- This sleeve is the inside of a small free-turning roller in a robot wheel, and also its bearing.
- It turns on a fixed 6 mm stainless pin between two flat faces 40 mm apart.
- A soft tread is moulded onto it: 38.1 mm long, 19 mm across in the middle and 16.4 mm at the ends, centred between the faces. A steel mandrel fills the bore during moulding.
- Load: 250 N radially; 100 N along the axis, passed from tread to sleeve.
- It turns slowly and on and off, dry and without grease, on indoor floors.
- 1,200 a year.

The sleeve has to run dry on stainless steel, so I turn it from PA6 rod. The 6.2 mm bore leaves 0.2 mm of play on the pin. Spread over the length, the load is only 250 / (6 × 39.4) = 1.1 MPa; it is higher when one end carries it.

At 39.4 mm it has 0.6 mm of end play. It also stands 0.65 mm out of the tread at each end, so hard nylon rubs on the side faces and the soft tread doesn't.

The outside is 11 mm, which leaves the tread 2.7 mm thick at its thin ends. Two grooves, 3 mm wide and 0.8 mm deep, lie 8 mm either side of the middle. The tread fills them, and their flanks carry the axial 100 N at about 2 MPa without relying on a bond. Under the grooves 1.6 mm of wall remains, which the mandrel supports in the mould.

The model, in CadQuery:

```python
"""Roller core."""

import cadquery as cq

CORE_D, CORE_BORE, CORE_L = 11, 6.2, 39.4
CORE_GROOVE_D, CORE_GROOVE_W, CORE_GROOVE_PITCH = 9.4, 3, 16  # keys the tread

core = cq.Workplane("XY").circle(CORE_D / 2).extrude(CORE_L / 2, both=True)
for k in (-1, 1):
    groove = (
        cq.Workplane("XY")
        .workplane(offset=k * CORE_GROOVE_PITCH / 2)
        .circle(CORE_D)
        .circle(CORE_GROOVE_D / 2)
        .extrude(CORE_GROOVE_W / 2, both=True)
    )
    core = core.cut(groove)
core = core.faces(">Z").workplane(origin=(0, 0, 0)).hole(CORE_BORE)

result = core
```
